The wire spool of a welding robot rides on its turret. Design the bracket between them. Datum: the turret's axis; x forward, z up from the underside of the robot's foot, y to the left, mm.

The turret has machined pads at y = −187 with four M10 threads at x = −55 and 45, z = 215 and 270. The spool's spindle bolts on with four M6 threads on a 60 circle about x = −228, z = 370, pointing to −y. Spools are up to 300 across and 103 wide, and begin 18 from your outer face; full, with spindle and hub, they weigh 16.5 kg. A conduit coupling, M12, stands upright at x = −310, y = −250, with its shoulder at z = 560.

Expect 3 g when the turret hits a stop. Dusty workshop; 1,000 yearly.

One plate can carry all three neighbours if its top is folded over for the conduit. It is laser cut from S235, bent on the brake and powder coated.

From the four M10 screws a neck at least 95 mm wide rises backwards to the spindle, and a narrower strip goes on past the spool to z = 560. There it folds outward, at 10 mm radius, into a level shelf with a 12.5 mm hole for the coupling. A small tab is folded out above the spool's rim, about 6 mm clear of a 300 mm spool.

The spool hangs about 72 mm out from the plate's middle, so bending and twist across the thickness govern. Taken all as bending, at 8 mm, 162 × 72 / (95 × 8² / 6) = 11.5 MPa at rest. A stop throws the spool sideways, round the turret's axis: of 3 × 162 = 486 N, about 318 N push square to the plate, some 160 mm beyond the neck's narrowest place, and 367 N along it, 72 mm out. With the weight, and all added up as bending, (318 × 160 + 367 × 72 + 162 × 72) / (95 × 8² / 6) = 88 MPa, well under the 235 MPa at which S235 yields. Half the thickness would quadruple the stress and let the spool sag eight times as far.

The part in build123d (millimetres):

```python
"""Spool bracket, drawn lying on its back: x is the brief's x, y is the brief's z, and z points outward (the brief's -y) from the pads at y = -187."""

import math
from collections import namedtuple
from build123d import *

ORIGIN = (0, 0)
LEAD_IN = 0.5
PITCH = {3: 0.5, 4: 0.7, 5: 0.8, 6: 1, 8: 1.25, 10: 1.5, 12: 1.75, 14: 2, 16: 2}
CLEAR = {3: 3.4, 4: 4.5, 5: 5.5, 6: 6.6, 8: 9, 10: 11, 12: 13.5, 14: 15.5, 16: 18}
SPOOL_PAD = -187
SPOOL_SCREWS = [(x, z) for x in (-55, 45) for z in (215, 270)]
SPOOL_AT = (-228, 370)
BRACKET_T = 8


def point(axis, level, u=0, v=0):
    return Vector({"X": (level, u, v), "Y": (u, level, v), "Z": (u, v, level)}[axis[-1]])


def sign(way):
    return -1 if way[0] == "-" else 1


def polar(r, angle, at=ORIGIN):
    return at[0] + r * math.cos(math.radians(angle)), at[1] + r * math.sin(math.radians(angle))


def ring(d, count, start=0, at=ORIGIN):
    return [polar(d / 2, start + k * 360 / count, at) for k in range(count)]


def corners(*points):
    """The outline of a polygon whose corners (u, v, r) are rounded."""
    outline = []
    for a, b, c in zip(points[-1:] + points[:-1], points, points[1:] + points[:1]):
        back, on = (Vector(a[:2]) - Vector(b[:2])).normalized(), (Vector(c[:2]) - Vector(b[:2])).normalized()
        r = b[2] if len(b) > 2 else 0
        centre = Vector(b[:2]) + (back + on) * (r / abs(on.cross(back).Z) if r else 0)
        outline.append((centre.X, centre.Y, math.copysign(r, on.cross(back).Z)))
    return outline


def oblong(u0, u1, v0, v1, r=0):
    return corners((u0, v0, r), (u1, v0, r), (u1, v1, r), (u0, v1, r))


def grown(outline, by):
    return [(u, v, r + by) for u, v, r in outline]


def arcs(outline):
    """Start, middle and end of each arc of an outline, and the angle that it turns."""
    ways = [math.degrees(math.atan2(b[1] - a[1], b[0] - a[0]) - math.acos((a[2] - b[2]) / math.dist(a[:2], b[:2]))) for a, b in zip(outline, outline[1:] + outline[:1])]
    found = []
    for (u, v, r), start, end in zip(outline, ways[-1:] + ways[:-1], ways):
        turn = (end - start) % 360 if r >= 0 else -((start - end) % 360)
        found.append((*(polar(r, start + turn * f, (u, v)) for f in (0, 0.5, 1)), turn))
    return found


def wire(axis, level, outline):
    if len(outline) == 1:
        return Wire([Edge.make_circle(outline[0][2], Plane(point(axis, level, *outline[0][:2]), z_dir=point(axis, 1)))])
    spots, edges = [[point(axis, level, *p) for p in arc[:3]] for arc in arcs(outline)], []
    for arc, following in zip(spots, spots[1:] + spots[:1]):
        if (arc[0] - arc[2]).length > 1e-6:
            edges.append(Edge.make_three_point_arc(*arc))
        edges.append(Edge.make_line(arc[2], following[0]))
    return Wire(edges)


def edges_at(solid, axis, level):
    return [e for e in solid.edges() if all(abs((e @ t).dot(point(axis, 1)) - level) < 1e-3 for t in (0, 0.4, 1))]


def slab(axis, outline, start, end, draft=0, edge=0):
    """An outline extruded from one level to another, narrowing by the draft, with its far edge rounded."""
    if draft:
        solid = Solid.make_loft([wire(axis, start, outline), wire(axis, end, grown(outline, -abs(end - start) * math.tan(math.radians(draft))))], ruled=True)
    else:
        solid = Solid.extrude(Face(wire(axis, start, outline)), point(axis, end - start))
    return solid.fillet(edge, edges_at(solid, axis, end)) if edge else solid


def block(x0, x1, y0, y1, z0, z1):
    return Solid.make_box(x1 - x0, y1 - y0, z1 - z0, Plane((x0, y0, z0)))


def section(profile):
    """The half section (diameter, z) of a turned piece."""
    return Face(Wire.make_polygon([(d / 2, 0, z) for d, z in profile]))


def oblong_ends(places, d):
    return [(*at, d / 2) for at in places]


def tap_drill(m):
    return round(m - PITCH[m], 1)


def spot(way, level, at=ORIGIN):
    """The place of a screw, shaft or unit whose own z points along way."""
    return Plane(point(way, level, *at), x_dir=point(way, 0, 1), z_dir=point(way, sign(way))).location


def hollow(cut):
    """What one machined feature takes away."""
    if cut.kind == "step":
        return [Solid.revolve(section([(cut.size, 0), (400, 0), (400, -cut.depth), (cut.size, -cut.depth)]), 360, Axis.Z).moved(spot(cut.way, cut.level))]
    if cut.kind in ("face", "slit"):
        return [slab(cut.way, cut.places, cut.level, cut.level - sign(cut.way) * cut.depth)]
    if cut.kind == "keyway":
        return [slab(cut.way, oblong_ends(cut.places, cut.size), cut.level, cut.level - sign(cut.way) * cut.depth)]
    if cut.kind == "track":
        inner, outer = cut.size
        return [Solid.revolve(section([(inner, 0), (outer, 0), (outer, -cut.depth), (inner, -cut.depth)]), 360, Axis.Z).moved(spot(cut.way, cut.level))]
    d, low = cut.size, -cut.depth
    side = [(d, 0), (d, low), (0, low)]
    if cut.kind == "seat":
        side = [(d + 2 * LEAD_IN, 0), (d, -LEAD_IN), *side[1:]]
    if cut.kind == "blind drill":
        side[2] = (0, low - 0.3 * d)
    if cut.kind in ("tap", "blind ream"):
        core, end = (tap_drill(d), low - 2 * PITCH[d]) if cut.kind == "tap" else (d - 0.2, low - 1)
        side = [*side[:2], (core, low), (core, end), (0, end - core / 2 * math.tan(math.radians(20)))]
    tool = Solid.revolve(section([(0, 0), *side]), 360, Axis.Z)
    return [tool.moved(spot(cut.way, cut.level, at)) for at in cut.places]


def machine(cuts):
    add([solid for cut in cuts for solid in hollow(cut)], mode=Mode.SUBTRACT)


Blank = namedtuple("Blank", "t outline holes folds", defaults=((), ()))
Fold = namedtuple("Fold", "start end angle radius")
K_FACTOR = 0.43


def rounds(places, d):
    return [[(*at, d / 2)] for at in places]


def allowance(t, radius):
    return math.pi / 2 * (radius + K_FACTOR * t)


SPOOL_R, SPOOL_TOP, CONDUIT_AT = 10, 560, (-310, -250)
TAB_LOW, TAB_HIGH = 522, 540  # 6 clear of an S300 spool
SPOOL_FOLD = SPOOL_TOP - BRACKET_T - SPOOL_R + allowance(BRACKET_T, SPOOL_R) / 2
CONDUIT_FLAT = (CONDUIT_AT[0], SPOOL_FOLD + allowance(BRACKET_T, SPOOL_R) / 2 + SPOOL_PAD - BRACKET_T - SPOOL_R - CONDUIT_AT[1])
SPOOL_BLANK = Blank(BRACKET_T, corners((-90, 196, 20), (68, 196, 12), (68, 292, 12), (-70, 300, 40), (-180, 415, 40), (-284, 480, 10), (-284, TAB_LOW), (-215, TAB_LOW, 4), (-215, TAB_HIGH, 4), (-284, TAB_HIGH), (-284, 632, 8), (-370, 632, 8), (-370, 445, 14), (-265, 330, 30)),
                    [*rounds(SPOOL_SCREWS, CLEAR[10]), *rounds(ring(60, 4, 45, SPOOL_AT), CLEAR[6]), *rounds([CONDUIT_FLAT], 12.5)],
                    [Fold((-370, SPOOL_FOLD), (-284, SPOOL_FOLD), 90, SPOOL_R), Fold((-272, TAB_HIGH), (-272, TAB_LOW), 90, SPOOL_R)])
blank = SPOOL_BLANK
cuts = ()

with BuildPart() as part:
    extrude(Face(wire("Z", 0, blank.outline), [wire("Z", 0, hole) for hole in blank.holes]), blank.t, (0, 0, 1))
    for fold in blank.folds:
        along, wide, up = Vector(fold.end) - Vector(fold.start), allowance(blank.t, fold.radius), fold.angle > 0
        line = Plane(Vector(fold.start), x_dir=along, z_dir=(0, 0, 1)).location
        hinge = Axis((0, -wide / 2, blank.t + fold.radius if up else -fold.radius), (1 if up else -1, 0, 0)).located(line)
        flange = (part.part & block(0, along.length, wide / 2, 500, -1, 50).moved(line)).translate(-wide * Plane(line).y_dir).rotate(hinge, 90)
        add(block(0, along.length, -wide / 2, 500, -1, 50).moved(line), mode=Mode.SUBTRACT)
        revolve(Face(wire("Y", -wide / 2, oblong(0, along.length, 0, blank.t))).moved(line), hinge, 90)
        add(flange)
    if cuts:
        machine(cuts)

result = part.part
```
